- Holds one soft roller at the side of a landing leg's foot. The roller is a cushion and needn't turn.
- Datum: outer face of the leg plate, z outward.
- An M3 stud stands 5.5 mm out of this face; the peg screws onto it, clamps the plate, and is tightened from the outer end.
- The roller is firm foam with a 5.2 mm bore. It reaches from z = 3 to z = 19, and nothing hard may stand out beyond it.
- Landing load: 33 N across the peg at z = 11. Grass pulls the roller outward.
- Rollers wear out and are replaced by hand.
- Yearly need: 4,000.

The roller should go on by hand and stay on without glue, so the peg has a collar, a thicker shank than the bore, and a barb. The 6 mm shank stretches the foam by 0.8 mm. The barb is 7.9 mm across, with a steep inner face and a 1.6 mm taper outside over which the foam slides.

The collar is 3 mm thick and sets the roller's place. At 17.5 mm long, the peg ends 1.5 mm inside the roller. Next to the collar, 33 N at 8 mm bends the bored shank with about 13 MPa, little for 6061-T6.

Collar and barb share one diameter, so 8 mm bar needs only a light cut there, and the shank is turned down. The M3 thread is 7 mm deep, more than the stud needs. A 3 mm hexagon socket is broached 4 mm deep at the outer end, over a 3.1 mm pilot hole that runs deeper.

The part in CadQuery (millimetres):

```python
"""Foot peg. A key screws it onto the foot's stud. The roller is pushed over the barb until it meets the collar."""

import math
import cadquery as cq

HARD_SHEET = 1.52
M2, M25, M3 = 2, 2.5, 3
PITCH, DRILL_POINT = {M2: 0.4, M25: 0.45, M3: 0.5}, 118
EDGE_BREAK, MOUTH = 0.2, 0.15
LEG_GAP = 6  # between the leg's two plates; LEG_FACE and ROLLER_OFFSET are measured from its middle
SLEEVE_D = 6
PEG, PEG_COLLAR_D, PEG_BARB, PEG_LAND = 17.5, 7.9, 2, 0.4
PEG_THREAD, PEG_KEY, PEG_SOCKET, PEG_PILOT_D, PEG_PILOT = 7, 3, 4, 3.1, 8
ROLLER_OFFSET = 7.5
LEG_FACE = LEG_GAP / 2 + HARD_SHEET

shank, rim, collar, barb = SLEEVE_D / 2, PEG_COLLAR_D / 2, ROLLER_OFFSET - LEG_FACE, PEG - PEG_BARB
core, pilot = (M3 - PITCH[M3]) / 2, PEG_PILOT_D / 2
peg = (
    cq.Workplane("XZ")
    .polyline([(0, 0), (rim, 0), (rim, collar), (shank, collar), (shank, barb), (rim, barb), (rim, barb + PEG_LAND), (shank, PEG), (0, PEG)])
    .close()
    .revolve(360, (0, 0, 0), (0, 1, 0))
    .faces("<Z")
    .edges()
    .chamfer(EDGE_BREAK)
)

step = PEG - PEG_PILOT - (pilot - core) / math.tan(math.radians(DRILL_POINT / 2))
bore = (
    cq.Workplane("XZ")
    .polyline([(0, 0), (M3 / 2 + MOUTH, 0), (M3 / 2, MOUTH), (M3 / 2, PEG_THREAD), (core, PEG_THREAD), (core, step), (pilot, PEG - PEG_PILOT),
               (pilot, PEG - MOUTH), (pilot + MOUTH, PEG), (0, PEG)])
    .close()
    .revolve(360, (0, 0, 0), (0, 1, 0))
)
socket = (
    cq.Workplane("XY")
    .workplane(offset=PEG)
    .polygon(6, PEG_KEY, circumscribed=True)
    .extrude(-PEG_SOCKET)
    .rotate((0, 0, 0), (0, 0, 1), 30)
)

result = peg.cut(bore).cut(socket)
```
